- Holds the foot of a fixed gear pin in a servo's aluminium deck.
- Seat in the deck: 8.00 mm diameter, 1.7 deep from the deck's top face. The motor's front lies flush with the seat's bottom, so nothing may stand out below.
- Pin: hardened and ground, 3.00 mm, with 0.3 chamfers. It stands still and must not work loose. Its lower end is flush with the seat's bottom, and a second bush steadies its upper end.
- A hardened steel gear turns on the pin at up to 4,680 rpm. Its underside runs 0.2 above the deck, and it must rest on this part, with 0.05 of play, and never on the deck.
- The pin pushes sideways with about 500 N at stall. Greased. 3,000 a year.

Two jobs meet here: gripping a pin and bearing a turning gear's face. Brass does both. It takes a press fit without cracking and runs well against hardened steel.

The length is 1.7 + 0.15 = 1.85 mm, so the top stands proud as a thrust face and leaves the gear its 0.05.

The outside is 8.03, for 0.03 of interference in the deck. The bore is reamed to 2.98 before the bush goes in. The deck's squeeze closes it by about 0.008, so it holds the pin by about 0.028. That stretches the bore by under 1%, which brass takes. Between the chamfers 1.45 mm of bore bears on the pin, at 500 / (3 x 1.45) = 115 MPa, which half-hard brass stands.

All four edges have 0.1 chamfers, so that both parts start straight. C360 turns cleanly from bar.

The part in build123d (millimetres):

```python
"""Lower bush. z = 0 is its underside, at the seat's bottom, 1.7 below the deck's top face.

SEAM_Z (the deck's top face) and MOTOR_Z (the motor's front) are heights above the servo's underside.
"""

from build123d import *

SEAM_Z = 23.2
TOOTH_CHAMFER = 0.1
BUSH_D = 8
BUSH_PROUD = 0.15
LOWER_BUSH_BORE = 2.98
HEAVY_PRESS = 0.03
MOTOR_Z = 21.5
LOWER_BUSH_L = SEAM_Z + BUSH_PROUD - MOTOR_Z


def section(points):
    """Half section of a turned piece, from (diameter, height) pairs."""
    with BuildSketch(Plane.XZ) as s:
        Polygon(*[(d / 2, z) for d, z in points], align=None)
    return s.sketch


def sleeve(bore, outside, length, inner=TOOTH_CHAMFER, outer=TOOTH_CHAMFER):
    """Section of a ring with all four edges chamfered."""
    return [(bore + 2 * inner, 0), (outside - 2 * outer, 0), (outside, outer), (outside, length - outer), (outside - 2 * outer, length),
            (bore + 2 * inner, length), (bore, length - inner), (bore, inner)]


LOWER_BUSH_SECTION = sleeve(LOWER_BUSH_BORE, BUSH_D + HEAVY_PRESS, LOWER_BUSH_L)

with BuildPart() as p:
    revolve(section(LOWER_BUSH_SECTION), Axis.Z)

result = p.part
```
